Controls on a mobile robot must sit behind the face of its 1.5 mm sheet cover, where nothing can knock them. The cover has an opening 96 mm wide and 86 mm high with 4 mm corners; from its lower left corner, a switch with a 22 mm barrel goes at (19, 41) mm and a socket with a 30 mm barrel at (58, 31) mm. They stand up to 22 mm proud of their mounting surface. Four M4 weld studs, 10 mm long, with a collar 5.5 mm wide and up to 1.4 mm high at the root, point inward from the cover's back at x = -11 and 107 mm, y = 15 and 71 mm. The switch carries battery current, so the part must insulate and must not keep burning. We need 600 a year, all alike.

An insulating cup with closed corners calls for plastic, and 600 equal pieces a year justify a simple two-plate mould. PC-ABS of class V0 goes out by itself and is tough enough for daily handling.

The cup is 28.5 mm high with a 2.5 mm wall throughout. Its floor lies 26 mm behind the cover's back, 27.5 mm behind its face, so a 22 mm control stays 5.5 mm inside. The walls draw in by 2 degrees toward the floor and let the cup leave the mould; there are no undercuts. The floor's edges are rounded, 1.25 mm inside and 3.75 outside, which keeps the wall even.

A flange of 132 x 94 mm lies flat behind the cover and closes the gap round the opening. Its four 6.5 mm holes pass the studs' 5.5 mm collars; the usual 4.5 mm holes for M4 would sit on the collars and hold the flange up to 1.4 mm off the cover. A nut 7 mm across would hardly cover such a hole, so a washer 12 mm wide and 1 mm thick goes under each nut, and 6.5 mm of each stud is left for the nut. The floor has a 22.3 and a 30.3 mm hole for the two barrels.

CAD program (build123d, mm):

```python
"""Recess liner. The black cup that the isolator and the charging socket sit in; its ears lie on four studs behind the cover.

x and y count from the robot's middle and the ground: the opening's lower left corner, seen from outside, is at (236, 61). z points out of the cover."""

from build123d import *

STUD_HOLE = 6.5  # passes the 5.5 collar at an M4 weld stud's root; a 12 wide washer goes under the nut
PANEL_T = 1.5
BUTTON_HOLE = 22.3
SOCKET_HOLE = 30.3
RECESS, RECESS_DEPTH, RECESS_R = (236, 61, 332, 147), 30, 4
LINER_T, LINER_H, LINER_DRAFT, LINER_STUDS = 2.5, RECESS_DEPTH - PANEL_T, 2, [(x, z) for x in (225, 343) for z in (76, 132)]
ISOLATOR_AT, SOCKET_AT = (255, 102), (294, 92)
CUT = Mode.SUBTRACT


def outline(points, radius=0, mode=Mode.ADD):
    """In a sketch: a polygon with rounded corners."""
    with BuildSketch() as shape:
        Polygon(*points, align=None)
        if radius:
            fillet(shape.vertices(), radius)
    add(shape.sketch, mode=mode)


def field(x0, y0, x1, y1, radius=0, mode=Mode.ADD):
    """In a sketch: a rectangle between two corners."""
    outline([(x0, y0), (x1, y0), (x1, y1), (x0, y1)], radius, mode)


def discs(d, points=((0, 0),), mode=Mode.ADD):
    with Locations(*points):
        Circle(d / 2, mode=mode)


def boss(d, z0, z1, points=((0, 0),), plane=Plane.XY, mode=Mode.ADD):
    """In a part: cylinders between two heights over a plane."""
    with BuildSketch(plane.offset(z0)) as section:
        discs(d, points)
    extrude(section.sketch, amount=z1 - z0, mode=mode)


def bore(d, z0, z1, points=((0, 0),), plane=Plane.XY):
    boss(d, z0, z1, points, plane, CUT)


def block(x0, y0, x1, y1, z0, z1, radius=0, plane=Plane.XY, mode=Mode.ADD):
    with BuildSketch(plane.offset(z0)) as section:
        field(x0, y0, x1, y1, radius)
    extrude(section.sketch, amount=z1 - z0, mode=mode)


def liner_cup(wall):
    """The recess's hollow, or with a wall round it; z = 0 is the back of the liner's floor."""
    x0, y0, x1, y1 = RECESS
    with BuildPart() as cup:
        with BuildSketch(Plane.XY.offset(LINER_H)):
            field(x0 - wall, y0 - wall, x1 + wall, y1 + wall, RECESS_R + wall)
        extrude(amount=LINER_T - LINER_H - wall, taper=LINER_DRAFT)
        fillet(cup.edges().group_by(Axis.Z)[0], LINER_T / 2 + wall)
    return cup.part


x0, y0, x1, y1 = RECESS
with BuildPart() as liner:
    add(liner_cup(LINER_T))
    block(x0 - 18, y0 - 4, x1 + 18, y1 + 4, LINER_H - LINER_T, LINER_H, RECESS_R)
    add(liner_cup(0), mode=CUT)
    bore(STUD_HOLE, LINER_H - LINER_T, LINER_H, LINER_STUDS)
    bore(BUTTON_HOLE, 0, LINER_T, [ISOLATOR_AT])
    bore(SOCKET_HOLE, 0, LINER_T, [SOCKET_AT])

result = liner.part
```
